- Cross plate between the two sides of a robot's upper arm. It keeps them apart and makes them work together when the arm is twisted.
- The sides are aluminium, 15.9 mm thick, with inner faces 112.2 mm apart.
- It lies just inside their upper or lower edge, where at least 200 mm of straight edge is free. Hydraulic rams fill much of the space behind it.
- Worst twist: the upper arm stands upright, the hand is caught and the slewing drive stalls at 880 N m, which puts about 26 N/mm of shear along the sides' upper and lower edges, in either direction. Over the 980 mm between the pivots that is about 25 kN an edge; three of these plates share it on the upper edge, and one takes it alone on the lower.
- The sides' pivot bores must return to the same line after the arm has been taken apart. The sides have dowel holes at three of the four plates; the middle one of the three on the upper edge is held by its screws alone.
- One side is fitted first; the other is closed on last, from outside.
- 40 a year.

The second side closes from outside, so the fastenings have to enter the edges of this plate. That decides the thickness: 12.7 mm leaves 3.3 mm of metal on each side of an M6 thread and takes little room from the rams.

I mill it from 6061-T6, 185 mm long and 112.2 mm wide. The two long edges are the faces that set the gap, so they are machined parallel in one clamping.

Each long edge has four M6 threads, spread over 145 mm and 12.6 mm deep. Their clamping should carry the shear by friction; tightened to 10 kN, each holds 1,500 N at a friction of 0.15, so four hold 6 kN. That is too little: an upper plate has to carry about 8.3 kN and the lower one 25 kN.

Midway along each edge is a 6 mm dowel hole, 10 mm deep. It brings the sides back into line after repair, but it can't hold the lower plate once the screws slip: the dowel would press on the aluminium with 25,000 / 60 = 417 MPa and crush it.

So the plate as drawn misses the worst twist. Each edge needs two more such dowels, midway between the outer screws, and the sides need holes for all three at all four plates. Three dowels press with 25,000 / 180 = 139 MPa, half the aluminium's yield strength, and take 25,000 / 84.8 = 295 MPa of shear, which hardened pins bear.

All four plates are alike, so one drilling jig and one spare serve every position.

CAD program (FreeCAD, mm):

```python
"""Upper arm web."""

import FreeCAD as App
import Part
from FreeCAD import Vector

Y = Vector(0, 1, 0)
T13 = 12.7
T16 = 15.88
METRIC = {3: (0.5, 2.5, 3.4, 5.5, 2.5), 4: (0.7, 3.3, 4.5, 7, 3), 5: (0.8, 4.2, 5.5, 8.5, 4), 6: (1, 5, 6.6, 10, 5),
          8: (1.25, 6.8, 9, 13, 6), 10: (1.5, 8.5, 11, 16, 8), 12: (1.75, 10.2, 13.5, 18, 10), 16: (2, 14, 17.5, 24, 14)}
FORE_GAP = 76  # between the forearm's plates, and between the yoke's cheeks
FORE_OUT = FORE_GAP / 2 + T16
UPPER_IN = FORE_OUT + 2.2  # a bush's flange and play


def deeper(places, depth):
    return [(point - way * depth, way) for point, way in places]


def bore(places, d, depth):
    """Cylinders to cut; each place is a point on a face and the way out of it."""
    return [Part.makeCylinder(d / 2, depth, point, way * -1) for point, way in places]


def thread(places, d, depth):
    """A blind tapped hole, drilled two pitches deeper."""
    return bore(places, d, depth) + bore(places, METRIC[d][1], depth + 2 * METRIC[d][0])


def tap(places, d, grip, length, sink=0):
    """Screws through a piece of thickness grip into the piece behind it; places lie on the outer face."""
    depth = length - grip + sink + 2 * METRIC[d][0]
    return thread(deeper(places, grip), d, depth)


def web_bolts(length, half, s):
    count = UPPER_WEB_SCREWS
    return [(Vector((length - 40) * (k / (count - 1) - 0.5), s * (half + T16), 0), Y * s) for k in range(count)]


def web_dowel(half, s):
    """Between its screws. Dowels keep the bores of a link's sides in line, and share the shear when it is twisted."""
    return (Vector(0, s * half, 0), Y * s)


UPPER_WEB_L, UPPER_WEB_SCREWS = 185, 4  # screws along each edge
length = UPPER_WEB_L
half = UPPER_IN

plate = Part.makeBox(length, 2 * half, T13, Vector(-length / 2, -half, -T13 / 2))
for s in (-1, 1):
    for hole in tap(web_bolts(length, half, s), 6, T16, 20, sink=6.5):
        plate = plate.cut(hole)
    for hole in bore([web_dowel(half, s)], 6, 10):
        plate = plate.cut(hole)

result = plate.removeSplitter()
Part.show(result)
```
